This is the main shell of a tilting X-ray detector on an upright stand, 600 a year: it joins the internal rails to two tilt brackets and takes the pull of patients. Measured from the tilt axis, the brackets' front faces lie at 82 mm, 142 mm either side of the centre, with M8 threads at heights 0 and ±90 mm; two rails 562 mm long lie inside with their backs 516 mm apart and have M4 threads 200.5 mm out, 220 mm either side of the centre. Two patient grips bolt to the back by M8 at ±266 mm, 34 mm below the axis, and to the bottom by M6, 115 mm out, each with 300 N; two keypads are held on the back by M4 screws 265.5 mm either side of the centre, at heights 36 and 216 mm, each with its lead between them at 126 mm, and four cables come in together 130 mm below the axis and, seen from the front, 50 mm left of the centre; a formed front cover begins at 224 mm with its inner face at 239 mm, and the contents bring the total to about 29 kg.

Back, top and bottom come from one sheet, so the load runs from grip to bracket without a joint. I fold a channel from 3 mm 5052 aluminium, which keeps down the weight that the tilt drive must turn.

The inside is 516 mm high, so the rails lie flat against top and bottom and stiffen them once screwed on. The length equals the rails' 562 mm. The back lies on the brackets at 82 mm, and the free edges end at 233 mm: they reach 9 mm into the front cover and stop 6 mm short of its inner face.

Six 9 mm holes take the bracket screws. Each grip is held at the back and again in the bottom wall, so its 300 N does not bend the back alone. The keypads get screw holes and a 12 mm lead hole each, and the cables a 24 mm grommet hole. Both ends stay open, so rails and detector can go in before separate side plates close them.

The part in CadQuery (millimetres):

```python
"""Detector box."""

import cadquery as cq

SIDES = (-1, 1)


def both(size):
    return -size, size


CLEARANCE = {4: 4.5, 6: 6.6, 8: 9}
GROMMET_HOLE = 24
SLOT_RAIL_L = 562
SLOT_SPAN = 516
CHAMBER_SLOT = (50, 57)
GRID_SLOT = (64, 68.4)
BRACKET_Y = 142
PANEL_FACE = 242
PANEL_BACK = 82
PANEL_T = 3
FACE_W = 575
FACE_WALL = 3
PANEL_SLOTS_X = 140
PANEL_INLET = (-50, -130)
PANEL_HALF = SLOT_SPAN / 2 + PANEL_T
KEYPAD_Z = 126
KEYPAD_Y = FACE_W / 2 - 22
GRIP_Y = 266
GRIP_END_Z = -34
GRIP_SCREW_X = 115

front = PANEL_FACE - FACE_WALL - 6
rail_x = PANEL_SLOTS_X + (CHAMBER_SLOT[1] + GRID_SLOT[0]) / 2

inside = (
    cq.Workplane("XY", origin=(PANEL_BACK + PANEL_T, 0, 0))
    .box(front - PANEL_BACK - PANEL_T, SLOT_RAIL_L, SLOT_SPAN, centered=(False, True, True))
    .edges("|Y and <X")
    .fillet(PANEL_T)
)
panel = (
    cq.Workplane("XY", origin=(PANEL_BACK, 0, 0))
    .box(front - PANEL_BACK, SLOT_RAIL_L, 2 * PANEL_HALF, centered=(False, True, True))
    .edges("|Y and <X")
    .fillet(2 * PANEL_T)
    .cut(inside)
)

bracket_holes = [(y, z) for y in both(BRACKET_Y) for z in (-90, 0, 90)]
grip_end_holes = [(y, GRIP_END_Z) for y in both(GRIP_Y)]
keypad_holes = [(s * KEYPAD_Y, KEYPAD_Z + z) for s in SIDES for z in both(90)]

panel = (
    panel.copyWorkplane(cq.Workplane("YZ", origin=(PANEL_BACK, 0, 0)))
    .pushPoints(bracket_holes + grip_end_holes)
    .circle(CLEARANCE[8] / 2)
    .cutBlind(PANEL_T)
    .pushPoints(keypad_holes)
    .circle(CLEARANCE[4] / 2)
    .cutBlind(PANEL_T)
    .pushPoints([(s * KEYPAD_Y, KEYPAD_Z) for s in SIDES])
    .circle(12 / 2)
    .cutBlind(PANEL_T)
    .pushPoints([PANEL_INLET])
    .circle(GROMMET_HOLE / 2)
    .cutBlind(PANEL_T)
)

result = (
    panel.copyWorkplane(cq.Workplane("XY", origin=(0, 0, -PANEL_HALF)))
    .pushPoints([(rail_x, y) for y in both(220)])
    .circle(CLEARANCE[4] / 2)
    .cutBlind(2 * PANEL_HALF)
    .pushPoints([(GRIP_SCREW_X, y) for y in both(GRIP_Y)])
    .circle(CLEARANCE[6] / 2)
    .cutBlind(PANEL_T)
)
```
